When a robot vacuum stops or its bin is carried to the waste, dust must not fall back out of the inlet, an opening 80 mm wide and 12 mm high in the bin's upright front wall. Design the valve that prevents this. Its place is the wall's flat inner face. The opening's lower edge is level with the bin's floor, and above its upper edge 9 mm of plain wall is free. The blower, rated 2,700 Pa, has to open the valve by itself to about 75 degrees, and fluff and hair mustn't jam it. The owner rinses the bin with water. We build 100,000 bins a year.

A hinged flap with a pin and a spring would give hair something to wind round. A single piece of sheet rubber that hangs by its top edge has no hinge at all, and its own stiffness closes it. EPDM stands the rinsing.

The flap is cut from sheet on a steel-rule die, 86 × 17.7 mm with 1 mm corners. It overlaps the opening by 3 mm at each side. The top 6 mm are bonded to the wall above the opening, and the rest swings.

Thickness decides how easily it opens, because bending stiffness grows with its cube: a 1 mm sheet would be eight times as stiff as the 0.5 mm that I choose. The lower edge ends 0.3 mm above the floor, so it doesn't drag. That leaves a thin gap through which fine dust can creep up behind the flap and out. How far the flap opens in the real air stream is to be tested.

Over an opening that reaches the floor, the flap doesn't hold the dust when the bin is tipped with its inlet down. The middle of the flap's lower edge has nothing to rest on there: 60 mm of loose dust at about 100 kg/m³ presses with some 60 Pa and, at a modulus of 5 MPa, bends that edge about 2.7 mm out through the opening. I therefore ask the bin's designer to raise the opening's lower edge to 2 mm above the floor, which leaves the opening 10 mm high. The flap overlaps this sill by 1.7 mm, and between the sill and its bonded top the same dust bows it by less than 0.1 mm. The sill is also a 2 mm step in the stream's way; whether fluff catches on it belongs in the test with the air stream.

The model, in CadQuery, drawn for the opening with its sill:

```python
"""Inlet flap. It hangs over the inlet by its top edge; the fan's air lifts it, and it turns the stream down into the bin.
It is drawn flat: x runs across the bin from its middle, y is the height above the ground, with the bin's floor at 26.5, and z points into the bin."""

import cadquery as cq

FLOOR = 26.5
THROAT = (-40, 40, FLOOR + 2, 38.5)  # the opening, above a sill on which the flap's lower edge rests
INLET_FLAP = 0.5

x0, x1 = THROAT[0] - 3, THROAT[1] + 3
y0, y1 = FLOOR + 0.3, THROAT[3] + 6

result = (
    cq.Workplane("XY")
    .center((x0 + x1) / 2, (y0 + y1) / 2)
    .rect(x1 - x0, y1 - y0)
    .extrude(INLET_FLAP)
    .edges("|Z")
    .fillet(1)
)
```
